This is what the driver holds on a van's handbrake. It goes over the front of a steel tube and must neither turn nor pull off.

Distances run along the tube's axis from its front end, forward positive.
- Tube: 19.05 mm outside. A 6 mm hole passes through both walls at -11.5 mm. A wider arm begins at -95.5 mm.
- A plastic guide, 19.35 mm outside, stands out of the tube to +19.5 mm. It is loose and must be held in.
- A 16 mm release button slides in the guide and comes out at the front.
- A boot's collar covers the grip behind -63.5 mm.
- Hand: 28 to 35 mm across, with no hard edges. Pull up to 400 N upwards at -21 mm.
- Sweat, gloves, -30 to 80 °C.

Yearly need: 120,000.

A soft, one-piece sleeve can hold itself on, so I mould it in TPE and use no glue or screw. The bore is 18.5 mm, stretched 3% over the tube. Two pips inside, 5.6 mm across and 1 mm high, snap into the tube's cross hole and stop both turning and pulling off. Being soft, they strip off the mould's core.

It runs from -92.5 mm, just ahead of the arm, to +21.5 mm. A 2 mm lip at the front closes over the guide's end and keeps it in the tube; its 16.8 mm opening lets the button through.

Outside it tapers from 31 to 29 mm, within the hand's range, and the taper also serves as draft. The front edge is rounded to 4 mm. The wall is about 6 mm, which cushions the hand over the steel.

The part in CadQuery (millimetres):

```python
"""Grip. z = 0 is its rear end, 92.5 mm behind the tube's front end; +z is forward.

GRIP_FROM, GRIP_TO and PIP_X count along the tube from the lever's pivot, 293.5 mm behind the tube's front end.
"""

import cadquery as cq

PLAY = 0.2
BUTTON_D = 16
GRIP_FROM, GRIP_TO = 201, 315
GRIP_D, GRIP_TIP_D, GRIP_ROUND = 31, 29, 4
GRIP_BORE, GRIP_LIP = 18.5, 2  # stretched over the tube
PIP_X, PIP_D, PIP_HIGH = 282, 6, 1  # two pips in the grip snap into the tube

long, bore, lip = GRIP_TO - GRIP_FROM, GRIP_BORE / 2, BUTTON_D / 2 + 0.4
grip = (
    cq.Workplane("XZ")
    .polyline([(bore + 1, 0), (GRIP_D / 2, 0), (GRIP_TIP_D / 2, long), (lip, long),
               (lip, long - GRIP_LIP), (bore, long - GRIP_LIP), (bore, 2)])
    .close()
    .revolve(360, (0, 0, 0), (0, 1, 0))
    .faces(">Z")
    .edges(cq.selectors.RadiusNthSelector(-1))
    .fillet(GRIP_ROUND)
)

pip = (
    cq.Workplane("YZ", origin=(bore - PIP_HIGH, 0, PIP_X - GRIP_FROM))
    .circle(PIP_D / 2 - PLAY)
    .extrude(2 * PIP_HIGH)
)

result = grip.union(pip).union(pip.mirror("YZ"))
```
